Design the left end of a hob's removable front. It closes the end of the profile, carries half the front's weight (about 10 N) and holds the lamps' supply socket. All positions are from the middle of the deck's front edge, top face, as (ahead, down).

The front's outer profile runs through (0, 0), (78, 21), (78, 59), (23, 91), (101, 226), (64, 270) and (0, 270), with radii of 11.5 mm at the nose, 25.4 mm in the recess and 16 mm at the chin. Its end follows a plane 165 mm to the left for the first 25 mm forward, then turns inward at 45 degrees. At the back, the front has its own flange, which reaches 19 mm down.

Behind you is the housing's upright, 1.2 mm thick, its face at 0, from 108 to 143 mm left. It has a slot 5.5 mm wide, centred 128.8 mm left, from 31 to 52 mm down. The front is lifted 6 mm to free it. From 109 mm down, brackets are screwed to the upright's face along a line 130 mm left, and cover it out to 140 mm left. Beyond the upright is the front of the island that the hob is built into.

The socket has an M8 thread and faces rearward, 96 mm left and 85 mm down. Rain reaches this part. Quantity: 2,000.

One folded piece can do all three jobs. The cheek is 1.21 mm 304, laser cut and folded three times: at the 45 degree corner, at the return flange behind, and at the hook. Its outline follows the front's profile, so the two skins meet corner to corner for a TIG weld that can be ground flush.

The return flange lies against the island side and stiffens the long edge. From it a 14 mm high neck reaches in to the slot and turns back as a hook 9 mm long. The hook drops 5 mm behind the upright, with 0.4 mm of play. A lift of 6 mm therefore frees it, and its top still clears the slot by 1 mm.

A tab 36 mm high carries the socket in an 8.4 mm hole, inboard of the upright, so that the lead plugs in from behind. The socket then comes away with the front.

CAD program (CadQuery, mm):

```python
"""Left cheek."""

import cadquery as cq
from math import cos, radians, sin, tan

THIN = 1.21
WIDTH = 330.2
DECK_EDGE = 19
BODY_W = 286
SCREW_X = 130  # line of the screws in the uprights
PLAY = 0.4
PANEL_H, CHEEK, NOSE, NOSE_SLOPE, LEAN, CHIN_SLOPE = 270, 25.4, 78, 15, 30, 40
KNOB_Y = -70
KNOB_Z = -172
FACE_UP = 94
FACE_DOWN = 62.5
NOSE_R, RECESS_R, CHIN_R = 11.5, 25.4, 16
HOOK_Z = -52
HOOK_H = 14
HOOK_L = 9
HOOK_DROP = 5
EAR = 11
SOCKET_X, SOCKET_Z, SOCKET_TAB = -96, -85, 36  # the lamps' socket rides on the panel, so that it unplugs for service
FACE = cq.Plane((0, KNOB_Y, KNOB_Z), (1, 0, 0), (0, -cos(radians(LEAN)), sin(radians(LEAN))))  # the knobs' face
RECESS = FACE.origin + FACE.yDir * FACE_UP
NOSE_FOOT = RECESS + FACE.zDir * ((NOSE + RECESS.y) / cos(radians(LEAN)))


def both_sides(half):
    """An outline from its right half."""
    return [*half, *[(-x, y) for x, y in reversed(half)]]


def panel_room():
    """The room inside the front panel; panel and cheeks are its skin, and meet corner to corner for welding."""
    chin, x, small = FACE.origin - FACE.yDir * FACE_DOWN, WIDTH / 2, 2 * THIN
    foot = chin.y + (PANEL_H + chin.z) * tan(radians(CHIN_SLOPE))
    profile = [(0, 0), (-NOSE, -NOSE * tan(radians(NOSE_SLOPE))), (-NOSE, NOSE_FOOT.z), (RECESS.y, RECESS.z), (chin.y, chin.z), (foot, -PANEL_H), (0, -PANEL_H)]
    room = cq.Workplane("YZ").polyline(profile).close().offset2D(-THIN, "intersection").extrude(x, both=True)
    # inside radii: the recess is hollow, so its radius grows by the sheet
    radii = (small - THIN, NOSE_R - THIN, small - THIN, RECESS_R + THIN, CHIN_R - THIN, small - THIN)
    for corner, radius in zip(profile, radii):
        room = room.edges(cq.NearestToPointSelector((0, *corner))).fillet(radius)
    plan = (
        cq.Workplane("XY")
        .polyline(both_sides([(x / 2, -CHEEK - x / 2), (x, -CHEEK), (x, 0)]))
        .close()
        .offset2D(-THIN, "intersection")
        .extrude(-PANEL_H)
        .edges("|Z")
        .fillet(small - THIN)  # flat sides and 45 degree cheeks run right up to the top facet
    )
    return room.intersect(plan)


inner = BODY_W / 2

skin = [face.thicken(THIN) for face in panel_room().faces().vals() if face.normalAt().x > 0.1]
cheek = cq.Workplane(obj=skin[0])
for sheet in skin[1:]:
    cheek = cheek.union(cq.Workplane(obj=sheet))

# return flange
flange = (
    cq.Workplane("XZ")
    .moveTo(inner, THIN - PANEL_H)
    .rect(WIDTH / 2 - 2 * THIN - inner, PANEL_H - DECK_EDGE - 2 * THIN, centered=False)
    .extrude(THIN)
)

# tab for the lamps' socket
tab = (
    cq.Workplane("XZ")
    .moveTo(-SOCKET_X - EAR, SOCKET_Z)
    .rect(inner + SOCKET_X + EAR, SOCKET_TAB, centered=(False, True))
    .moveTo(-SOCKET_X, SOCKET_Z)
    .circle(4.2)
    .extrude(THIN)
)

# hook
hook = (
    cq.Workplane("XY", origin=(0, 0, HOOK_Z))
    .moveTo(inner, -THIN)
    .lineTo(SCREW_X, -THIN)
    .tangentArcPoint((SCREW_X - 2 * THIN, THIN), relative=False)
    .lineTo(SCREW_X - 2 * THIN, HOOK_L)
    .lineTo(SCREW_X - THIN, HOOK_L)
    .lineTo(SCREW_X - THIN, THIN)
    .tangentArcPoint((SCREW_X, 0), relative=False)
    .lineTo(inner, 0)
    .close()
    .extrude(HOOK_H)
)
tooth = (
    cq.Workplane("YZ", origin=(SCREW_X - THIN, THIN + PLAY, HOOK_Z))
    .polyline([(0, 0), (0, -2), (2, -HOOK_DROP), (HOOK_L - THIN - PLAY, -HOOK_DROP), (HOOK_L - THIN - PLAY, 0)])
    .close()
    .extrude(-THIN)
)

cheek = cheek.union(flange).union(tab).union(hook).union(tooth)

result = cheek.mirror("YZ")
```
